A hollow-shaft worm gearmotor drives the cross shaft of a sliding fork bank, and needs a seat in the fork's frame. Datum is the shaft's axis, at the gearbox's middle.

- The gearbox's foot lies 75 mm below the axis. It measures 204 mm along the shaft and 124 mm across, with four M8 screws at ±88 along and ±48 across.
- Two frame tubes, 100 mm square, run square to the shaft. Their facing sides are 250 mm either side of the datum, and the foot's level falls within their height.
- Peak torque about the shaft is 294 N m, in both directions. The gearmotor weighs 21 kg.
- An M6 earth terminal must go somewhere beside the foot.

Two per machine, 80 a year.

The foot sits between two tubes that are 500 mm apart, so the seat is a plate that bridges them exactly and is welded to both faces. At 500 x 136 mm it leaves 6 mm of margin on either side of the gearbox's foot.

Torque about the shaft twists the plate, and each end takes half, 147 N m. For 136 x 12 mm that is 147 000 / (0.313 x 136 x 12²) = 24 MPa. The motor's weight adds little.

The 12 mm also takes the M8 threads, so the screws go in from above without nuts. A tapped M6 hole for the earth terminal lies 170 mm along from the datum, well outside the foot. The plate is laser-cut S235, painted with the frame. Paint under the earth terminal would insulate it, so a 20 mm circle round its hole is masked on top, and the tapped holes are plugged, before painting. The top isn't milled, so the gearbox needs shims under its foot to line up with the shaft. Shims can only lift it, so the plate is welded with its top 76 mm below the axis, 1 mm under the foot's level. The shims are then 1 mm thick as a rule, and a plate that ends up to 1 mm high still serves.

CAD program (build123d, mm):

```python
"""Gearmotor seat. Its underside lies on z = 0, and is welded 88 under the shaft's axis; x runs along the shaft, which passes over y = 0."""

from build123d import *

def corners(u, v):
    """Four spots at plus and minus u and v."""
    return [(a * u, b * v) for a in (-1, 1) for b in (-1, 1)]


FORK_EARTH = (-170, -30)  # a 20 mm circle round it stays free of paint on top, as does its thread
FORK_TUBE = (100, 100, 4.5)
PATCH_XS = (300, 980)
FORK_TIE_X = PATCH_XS[0]
GEAR_SEAT = (2 * FORK_TIE_X - FORK_TUBE[0], 136, 12)
GEAR_SCREWS = corners(88, 48)
WAY = {"X": (1, 0, 0), "Y": (0, 1, 0), "Z": (0, 0, 1)}


def across(axis, level=0):
    """The sketch plane square to an axis. Its coordinates are (y, z), (x, z) or (x, y)."""
    return {"X": Plane.YZ.offset(level), "Y": Plane.XZ.offset(-level), "Z": Plane.XY.offset(level)}[axis]


def plate(size, axis="Z", corner=0, at=(0, 0), start=0, mode=Mode.ADD):
    """A rectangle, extruded by its thickness along an axis."""
    with BuildSketch(across(axis, start)) as outline:
        with Locations(at):
            RectangleRounded(*size[:2], corner) if corner else Rectangle(*size[:2])
    extrude(outline.sketch, size[2], dir=WAY[axis], mode=mode)


def rounds(axis, spots, d, start, end, mode=Mode.ADD):
    """A pattern of cylinders along an axis."""
    with BuildSketch(across(axis, start)) as circles:
        with Locations(*spots):
            Circle(d / 2)
    extrude(circles.sketch, end - start, dir=WAY[axis], mode=mode)


def holes(axis, spots, d, start, end):
    rounds(axis, spots, d, start, end, Mode.SUBTRACT)


with BuildPart() as seat:
    plate(GEAR_SEAT)
    holes("Z", GEAR_SCREWS, 8, 0, GEAR_SEAT[2])
    holes("Z", [FORK_EARTH], 6, 0, GEAR_SEAT[2])

result = seat.part
```
